- Closes one of the two brush holders of an 18 V motor in a hand-held power tool, and keeps the carbon brush and its spring in.
- Datum: the holder's outer end face, on the holder's axis.
- Holder: M12 x 1 internal thread, 8 mm deep to its floor. The end face is a ring from 12 to 14.8 mm in diameter.
- The housing leaves a round window of 16.5 mm. A soft rim round it stands 3.5 mm above the datum.
- A repair shop must be able to remove it from outside with a screwdriver.
- The holder is live and gets hot; the cap is open to touch, dust and knocks.
- 400,000 a year, two per tool.

The cap touches a hot, live holder on one side and the user's hand on the other, so it has to insulate and must not soften. Phenolic (bakelite) does both. It is moulded as a thick, plain blank, and the thread is then cut on a lathe.

The stem is 7.5 mm long, which leaves 0.5 mm above the holder's floor, so the head seats first. The M12 x 1 thread takes the last 4.5 mm. Above it a 10.4 mm neck, thinner than the thread's root, lets the cutting tool run out.

The 16 mm head covers the holder's end ring and clears the window by 0.25 mm all round. Its raised centre ends 3.7 mm above the datum, about level with the soft rim, so little stands out to be struck. A slot 2 mm wide and 10.5 mm long takes the screwdriver.

CAD program (OpenSCAD, mm):

```openscad
// Brush cap.

$fn = 96;

eps = 0.01;

CAP_D = 16;
CAP = [
    [0, -7.5], [5.4, -7.5], [6, -6.9], [6, -3], [5.2, -3], [5.2, 0],
    [CAP_D / 2, 0], [CAP_D / 2 - 0.1, 2.6], [CAP_D / 2 - 0.6, 3.1], [0, 3.1]
]; // thread M12 x 1
CAP_TOP = CAP[len(CAP) - 1][1];

module cap() {
    rotate_extrude() polygon(CAP);
}

module pad(size = [12, 8], r = 3, h = 0.6, taper = 20) {
    // the taper runs on for eps into the cap
    hull()
        for (x = [-1, 1], y = [-1, 1])
            translate([x * (size[0] / 2 - r), y * (size[1] / 2 - r), -eps])
                cylinder(h = h + eps, r1 = r + eps * tan(taper), r2 = r - h * tan(taper));
}

module slot(length = 10.5, d = 2, h = 2) {
    hull()
        for (x = [-1, 1])
            translate([x * (length - d) / 2, 0, 0])
                cylinder(h = h, d = d);
}

difference() {
    union() {
        cap();
        translate([0, 0, CAP_TOP]) pad();
    }
    translate([0, 0, CAP_TOP - 1]) slot();
}
```
